Two of these cross a belt conveyor inside the belt's loop. Each ties the side plates together and holds one end of the sheet bed that the belt slides on. Datum: the middle of the span, at the height of the side plates' screw holes.
- Side plates: inner faces at ±228 mm, 8 mm thick, one M5 screw through each at the datum height.
- The bed's folded end, 2 mm thick, lies against one long side. Its M5 screws are at ±150 mm, at datum height.
- A filler bar outside the bed's end is held through it by M5 screws at ±190 mm.
- The bed's underside is 33 mm above the datum, the belt's lower run 25 mm below.
- Load: 100 N, spread along the span.
- Dry hall. 50 a year.

The load hardly matters: 100 N spread over 456 mm gives 5.7 N m, and a 25 mm square bar sees 5,700 / 2,604 = 2.2 MPa. What sets the section is the threads. A square of 25 mm leaves 10 mm of metal on each side of an M5 thread in the end, and gives flat faces for the bed and the side plates.

It is sawn from aluminium 6061-T6 square bar, 456 mm long. The sawn length sets the distance between the side plates, so both ends must be square. Each end has one blind M5 thread for 12 mm of screw. Four more M5 threads run right through the bar at ±150 and ±190 mm, drilled in a jig. Because they are symmetrical and open on both sides, the bar fits either end of the bed.

It stands 12.5 mm clear of the belt's lower run.

The model, in OpenSCAD:

```openscad
// Bed bar. Ties the cheeks (the side plates) together and carries the slider bed.

$fn = 96;

CHEEK_Y = 228;
BAR = 25;
PITCH = [[2.5, 0.45], [3, 0.5], [4, 0.7], [5, 0.8], [6, 1], [8, 1.25], [10, 1.5], [12, 1.75]];
BED_SCREW_Y = [-150, 150];
FILLER_SCREW_Y = [-190, 190];
eps = 0.01;

function round1(x) = round(x * 10) / 10;

// A hole down from z = 0.
module drill(d, depth) {
    translate([0, 0, -depth])
        cylinder(d = d, h = depth + eps);
}

// Blind thread for a screw that enters so far; the tap goes on by its lead, and the tap drill two pitches further.
module tap(m, entered) {
    pitch = lookup(m, PITCH);
    depth = round1(entered + 1.7 * pitch);
    drill(m, depth);
    drill(round1(m - pitch + 0.001), depth + 2 * pitch);
}

difference() {
    cube([BAR, 2 * CHEEK_Y, BAR], center = true);

    for (s = [-1, 1])
        translate([0, s * CHEEK_Y, 0])
            rotate([-s * 90, 0, 0])
                tap(5, 12);

    for (y = concat(BED_SCREW_Y, FILLER_SCREW_Y))
        translate([BAR / 2, y, 0])
            rotate([0, 90, 0])
                drill(5, BAR + eps);
}
```
